- Covers a steel wall screw inside a 400 V distribution board, so that no loose wire can touch it, and shuts the screw's slot against drips and dust.
- Sits on a round plastic collar: 21 mm outside, 18.6 mm inside, 6 mm high. The top 2.4 mm of its outside is straight; below that it widens by 1.7° a side.
- Screw head and washer stay below the collar's rim.
- Pushed on by thumb, pulled off and refitted by the installer; must stay put on a vertical wall.
- Free radius round the collar's centre: 15 mm.
- -25 to +50 °C, indoors.
- Each board has four: 200,000 a year.

A soft cap can grip a plain collar by stretch alone, with no clip to break when it is refitted. TPE does this and can be injection moulded, which suits 200,000 a year.

The bore is 20.4 mm, 0.6 mm under the collar, so the skirt stretches by 0.6 / 20.4 = 3 %. It reaches 3 mm down. A 0.6 mm chamfer at the mouth starts it over the rim, and the remaining 2.4 mm grips the collar's straight part.

The closed top is 1.2 mm thick and rests on the rim, so nothing has to touch the screw. The skirt is 1.5 mm thick and 23.4 mm across, inside the free radius. The outer edge is rounded, the outside has 1° of draft, and there is no undercut, so a plain two-part mould is enough.

The part in build123d (millimetres):

```python
"""Screw cap. Stretched over a collar, it insulates the wall screw and shuts its slot; it seats at z = 0"""

from build123d import *

DRAFT = 1
COLLAR_D = 21
CAP_T, CAP_SKIRT, CAP_GRIP, CAP_LEAD = 1.2, 3, 0.6, 0.6
DOWN = (Align.CENTER, Align.CENTER, Align.MAX)


def level(z):
    return Plane.XY.offset(z)


with BuildPart() as cap:
    with BuildSketch(level(-CAP_SKIRT)):
        Circle(COLLAR_D / 2 + CAP_T)
    extrude(amount=CAP_SKIRT + CAP_T, taper=DRAFT)
    Cylinder((COLLAR_D - CAP_GRIP) / 2, CAP_SKIRT, align=DOWN, mode=Mode.SUBTRACT)
    chamfer(cap.faces().sort_by(Axis.Z)[0].inner_wires()[0].edges(), CAP_LEAD)
    fillet(cap.edges().group_by(Axis.Z)[-1], CAP_T)

result = cap.part
```
